Folding drone arm, 50,000 a year. Hinge axis at x = y = 0, motor toward +x, folding toward -y, leg top at z = 0.
- Body plates at z = 2.2 and 13.3. The lower has a 7.6 mm journal up to z = 3.9. A 2.5 mm pin passes through, its head's underside at 13.3.
- Round the pin sit a 7.4 mm detent cam, with 1.75 mm slots at 60°, 180° and 300°, and a 4.8 mm spring pushing 26 N up at z = 11.2.
- Open, it points 26.5° forward and stops on a wall 4.6 inboard of the hinge. It folds 113°.
- Motor axis x = 82.5, base z = 9.8, four M2 screws on a 9 mm circle, thrust 1.8 N.
- Leg 10.4 square, with a spigot 8 wide up to z = 3.4, 14.4 from the motor axis, 19° toward +y, bonded. Landing: 10 N. A lamp shines upward above it.
- Three 1.2 mm leads, lamp leads and an aerial cable run into the body through the whole fold.
- A 1.1 mm cover closes the underside. Three 1.7 × 5 mm tapping screws hold it to bosses that end at z = 2.7: one at x = 30, y = 0, and two at x = 82.5, y = ±8.2.

Landing sets the section and the leads set the shape. The arm is a PC-ABS channel, 10 mm wide and up to 16 deep with 1.1 mm walls, open underneath so that the core forms the inside and the leads can be laid in.

At the hinge a full-height tube holds journal, cam and spring. Three ribs in it key the cam. One side beside the tube is open, so the leads swing without meeting an edge. To make up for the missing wall, the roof there is 2.1 mm, the remaining wall 1.75, and a 1.7 mm web ties tube to beam. The section there has 450 mm⁴, so landing gives 10 × 90 × 6.7 / 450 = 13 MPa.

A 0.2 mm pad under the pin's head lies only on the inboard side. The spring thus tips the arm the way thrust does and takes out the play. A cored heel meets the wall when open. The motor's seat is 1.5 mm thick, and a hollow knuckle takes the leg, with a window for the lamp.

The part in CadQuery (millimetres):

```python
"""Left front arm."""

import math
import cadquery as cq

THIN = 1.0
DRAFT = 0.7
SLOPE = math.tan(math.radians(DRAFT))
SHUT_LEAN = math.tan(math.radians(3))  # of the edges of the leads' notch, where the mould's halves shut on each other
PILOT = 1.3
BOSS = 3.8
LEAD_IN = 0.3
ARM_L = 82.5
ARM_W = 10
ARM_H = 16
SWEEP = 26.5
ARM_WALL = 1.1
EYE_R, ROOT_LOW, ROOT_HIGH = 6.2, 2.5, 13.1
ROOT_WALL, ROOT_RUN, THRUST_PAD = 1.75, 25, 0.2  # thicker walls at the root, and the pad under the pin's head
EYE_ROOF, EYE_TUBE, WEB_T, WEB_RUN = 2.1, 10.2, 1.7, 16  # the leads pass round the tube, under the roof; a web ties it to the beam
KEEL = 8  # where the underside steps down
STEP, STEP_RUN = 17, 5  # where the back steps up
POD_R, POD_H, POD_TAPER, RIM_R, RIM_H = 12.7, 12.2, 0.05, 10.6, 13.8
SEAT_R, SEAT_Z, SEAT_T = 9.4, 9.8, 1.5  # the motor's seat
LEG_R = 14.4
LEG_TURN = -19
LEG_W = 10.4
LEG_ROUND = 3.2
KNUCKLE_HIGH, KNUCKLE_FALL = 8.6, 32  # height over the leg's axis, slope of its top
STOP_X = -4.6  # face that the heel meets, from the hinge axis
PIN_D = 2.5
PIN_HEAD_D = 5
PLATE_Z, JOURNAL_D, JOURNAL_H = ROOT_LOW - 0.3, 7.6, 1.7
LOBES = (60, 180, 300)
LOBE_H = 0.6
LOBE_RAMP = 20
DETENT_LEAD = 5  # the cam rests so many degrees up the ramps, and so presses the arm on its stop
CAM_RISE = LOBE_H * DETENT_LEAD / LOBE_RAMP
CAM_H = 1.6
CAM_Z = PLATE_Z + JOURNAL_H + CAM_RISE
KEY_W, KEY_Z = 1.6, CAM_Z + CAM_H + LOBE_H  # ribs in the eye, which run in slots of the cam's skirt
SPRING_D = 4.8
SPRING_SEAT = ROOT_HIGH - 1.9
COVER_SCREWS, COVER_WELL = [(30, 0), (ARM_L, 8.2), (ARM_L, -8.2)], 2.7
ARM_RIBS = (42, 54)
MOTOR_HOLES = 4.5


def oblong(x0, x1, y0, y1, r=0):
    return [(x0, y0, r), (x1, y0, r), (x1, y1, r), (x0, y1, r)]


def outline(corners, z=0, inset=0, plane="XY"):
    """A closed wire of lines and arcs through the corners (x, y, radius), drawn inward by inset."""
    points = [cq.Vector(c[0], c[1], 0) for c in corners]
    turn = math.copysign(1, sum(p.x * q.y - q.x * p.y for p, q in zip(points, points[1:] + points[:1])))
    bends = []
    for k, p in enumerate(points):
        a = (p - points[k - 1]).normalized()
        b = (points[(k + 1) % len(points)] - p).normalized()
        angle = math.atan2(a.cross(b).z, a.dot(b))
        p = p + cq.Vector(-a.y - b.y, a.x + b.x, 0) * (turn * inset / (1 + a.dot(b)))
        r = corners[k][2] if len(corners[k]) > 2 else 0
        run = max(r - inset * math.copysign(1, angle * turn), 0.2) * math.tan(abs(angle) / 2) if r else 0
        bends.append((p - a * run, p + b * run, run))
    first = bends[0][1]
    path = cq.Workplane(plane).workplane(offset=z).moveTo(first.x, first.y)
    for start, stop, run in bends[1:] + bends[:1]:
        path = path.lineTo(start.x, start.y)
        if run:
            path = path.tangentArcPoint((stop.x, stop.y), relative=False)
    return path.close()


def stack(*levels):
    """A ruled loft through outlines: (corners, z, inset)."""
    return cq.Workplane(obj=cq.Solid.makeLoft([outline(*level).val() for level in levels], True))


def prism(corners, z0, z1, plane="XY"):
    return outline(corners, z0, plane=plane).extrude(z1 - z0)


def drafted(corners, z0, z1, inset=0, slope=SLOPE):
    """Full size at z0, narrowing toward z1."""
    return stack((corners, z0, inset), (corners, z1, inset + slope * abs(z1 - z0)))


def along_y(corners, y0, y1):
    """A prism of an outline in x and z."""
    return prism(corners, -y0, -y1, "XZ")


def turned(*corners):
    """A solid of revolution about z, from corners (r, z, radius)."""
    return outline(corners, plane="XZ").revolve(360, (0, 0, 0), (0, 1, 0))


def peg(d, z0, z1, slope=SLOPE):
    """A boss or a cored hole: diameter d at z0, narrowing toward z1."""
    return turned((0, z0), (d / 2, z0), (d / 2 - slope * abs(z1 - z0), z1), (0, z1))


def rod(d, z0, z1):
    return peg(d, z0, z1, 0)


def bore(d, mouth, end, slope=0):
    """A hole with a lead-in at its mouth."""
    way = math.copysign(LEAD_IN, end - mouth)
    return turned((0, mouth), (d / 2 + LEAD_IN, mouth), (d / 2, mouth + way), (d / 2 - slope * abs(end - mouth), end), (0, end))


def spun(part, degrees):
    """Turned about the hinge axis."""
    return part.rotate((0, 0, 0), (0, 0, 1), degrees)


def at_leg(part):
    return spun(part.translate((LEG_R, 0, 0)), LEG_TURN).translate((ARM_L, 0, 0))


def arm_section(inset):
    low, high, r = ARM_W / 2 + 0.06 - inset, ARM_W / 2 - 0.2 - inset, max(1 - inset, 0.3)
    return [(low, -2 - inset), (high, ARM_H - inset, r), (-high, ARM_H - inset, r), (-low, -2 - inset)]


def under_arm():
    keel_line = [(-30, ROOT_LOW), (KEEL, ROOT_LOW), (KEEL + STEP_RUN, 0), (ARM_L + 45, 0)]
    return along_y([*keel_line, (ARM_L + 45, -60), (-30, -60)], -35, 35)


def knuckle_plan(start=-8):
    return [(start, -LEG_W / 2), (LEG_W / 2, -LEG_W / 2, LEG_ROUND), (LEG_W / 2, LEG_W / 2, LEG_ROUND), (start, LEG_W / 2)]


def arm_body(inset=0):
    """Beam, eye and pod as one solid that runs on past the underside; with an inset, the room in it."""
    low, top, ramp = -1 - inset, ROOT_HIGH - inset, ARM_L - POD_R - 1.5
    back_step = along_y([(-40, top), (0, top), (STEP_RUN * 1.4, top + 3.5), (-40, top + 3.5)], -25, 25)
    pod_ramp = along_y([(ramp - 1 - inset * 0.4, POD_H + 0.4 - inset), (ARM_L, POD_H + 0.4 - inset), (ARM_L, ARM_H + 1), (ramp - 6 - inset * 0.4, ARM_H + 1)], -8, 8)
    body = (
        prism(arm_section(inset), 0, ARM_L - SEAT_R - inset, "YZ")
        .cut(back_step.translate((STEP + inset * 0.3, 0, 0)))
        .cut(pod_ramp)
        .union(peg(2 * (EYE_R - inset * 0.9), low, top))
    )
    r = POD_R - inset
    if inset:  # the room lies under the motor's seat
        floor = SEAT_Z - SEAT_T * inset / ARM_WALL
        body = body.union(peg(2 * r, low, floor, POD_TAPER).translate((ARM_L, 0, 0)))
    else:
        pod = turned((0, low), (r, low), (r - POD_TAPER * (POD_H - low), POD_H, 1), (RIM_R, POD_H + 0.7), (RIM_R - 0.1, RIM_H, 0.4), (SEAT_R, RIM_H), (SEAT_R - 0.1, SEAT_Z), (0, SEAT_Z))
        body = body.union(pod.translate((ARM_L, 0, 0)))
        y = 8.4
        heel = drafted([(STOP_X, -3), (STOP_X, -y, 0.5), (-1.5, -y + 0.6, 2), (4, -5.4), (2, -1)], ROOT_LOW, top)
        body = body.union(spun(heel.translate((0.02, 0, 0)), SWEEP))
    knuckle_top = (
        prism(oblong(-20, 20, -15, 15), -inset, 15)
        .rotate((0, 0, 0), (0, 1, 0), KNUCKLE_FALL)
        .translate((0, 0, KNUCKLE_HIGH))
    )
    knuckle = at_leg(drafted(knuckle_plan(), low, 14, inset).cut(knuckle_top))
    motor_room = rod(2 * (SEAT_R + 1 + inset * 0.1), SEAT_Z - SEAT_T - 0.5, 20).translate((ARM_L, 0, 0))
    return body.union(knuckle.cut(motor_room))


def lead_notch():
    """The side of the eye and of the beam's root is open, so that the leads sweep the whole fold without meeting an edge."""
    plan = [(0, 1.5), (8.4, 1.5), (8.4, 2.6), (6.6, 4.2, 1), (6.6, 9), (-9, 9), (-9, -1.2), (-3, -0.4)]
    return drafted(plan, ROOT_HIGH - EYE_ROOF, -2, 0, -SHUT_LEAN)


def lamp_window():
    return drafted(oblong(-1.7, 3.4, -3.1, 3.1, 0.8), 2, 14, -0.1)


def root_walls():
    """Thicken the arm's walls next to the eye."""
    inner = ARM_W / 2 - ROOT_WALL
    wall = drafted([(2, inner), (ROOT_RUN - 3, inner), (ROOT_RUN, ARM_W / 2 - 0.9), (ROOT_RUN, ARM_W), (2, ARM_W)], ARM_H, -3, -0.1)
    return [wall, wall.mirror("XZ")]


def eye_tube():
    return peg(EYE_TUBE + 0.1, ROOT_HIGH, -3, 0.009)


def eye_fill():
    """The eye is a tube of full height, with a thick roof and a web into the beam."""
    web = drafted(oblong(2, WEB_RUN, -WEB_T / 2 - 0.2, WEB_T / 2 - 0.2), ARM_H, ROOT_LOW + ARM_WALL + 0.2, -0.1, 0.009)
    return [prism(oblong(-8, 3, -8, 8), -3, ROOT_HIGH), eye_tube(), peg(2 * EYE_R + 5, ROOT_HIGH, ROOT_HIGH - EYE_ROOF), web]


def eye_keys():
    """Three ribs with pointed ends, which find the cam's slots."""
    def rib(half):
        return oblong(SPRING_D / 2 + 0.15, JOURNAL_D / 2 + 0.4, -half, half)

    key = stack((rib(0.3), KEY_Z, 0.04), (rib(KEY_W / 2), KEY_Z + 0.5, 0.04), (rib(KEY_W / 2), SPRING_SEAT + 0.3, -0.01))
    return [spun(key, angle) for angle in LOBES]


def arm():
    room = arm_body(ARM_WALL)
    for fill in [*root_walls(), *eye_fill()]:
        room = room.cut(fill)
    for x, y in COVER_SCREWS:
        room = room.cut(peg(BOSS - 0.1, ARM_H, COVER_WELL).translate((x, y, 0)))
    for x in ARM_RIBS:
        room = room.cut(drafted(oblong(-THIN / 2, THIN / 2, -ARM_W / 2, ARM_W / 2), ARM_H, 10).translate((x, 0, 0)))

    piece = (
        arm_body()
        .cut(room)
        .cut(under_arm())
        .cut(lead_notch().cut(eye_tube()))
        .cut(bore(JOURNAL_D + 0.15, ROOT_LOW, SPRING_SEAT, 0.009))  # for journal, cam and spring
    )
    for key in eye_keys():
        piece = piece.union(key)
    heel_core = peg(2.3, ROOT_LOW, ROOT_HIGH - EYE_ROOF - 1).translate((-2.2, -5.7, 0))
    piece = piece.cut(spun(heel_core, SWEEP))  # cores out the heel
    pad = rod(PIN_HEAD_D - 0.1, ROOT_HIGH - 0.5, ROOT_HIGH + THRUST_PAD).intersect(
        prism(oblong(-PIN_HEAD_D, -1, -PIN_HEAD_D, PIN_HEAD_D), 0, ARM_H)
    )
    piece = piece.union(pad).cut(bore(PIN_D + 0.1, ROOT_HIGH + THRUST_PAD, SPRING_SEAT))
    for x, y in COVER_SCREWS:
        piece = piece.cut(peg(PILOT + 0.05, COVER_WELL, COVER_WELL + 4.8, 0.01).translate((x, y, 0)))
    seat_holes = (  # for the motor's screws, shaft and leads
        cq.Workplane("XY", origin=(ARM_L, 0, SEAT_Z))
        .circle(2)
        .polarArray(MOTOR_HOLES, 45, 360, 4)
        .circle(1.1)
        .pushPoints([(-7.2, 0)])
        .slot2D(4.6, 2.6, 90)
        .extrude(-SEAT_T)
    )
    return piece.cut(seat_holes).cut(at_leg(lamp_window()))


result = arm().mirror("XZ")
```
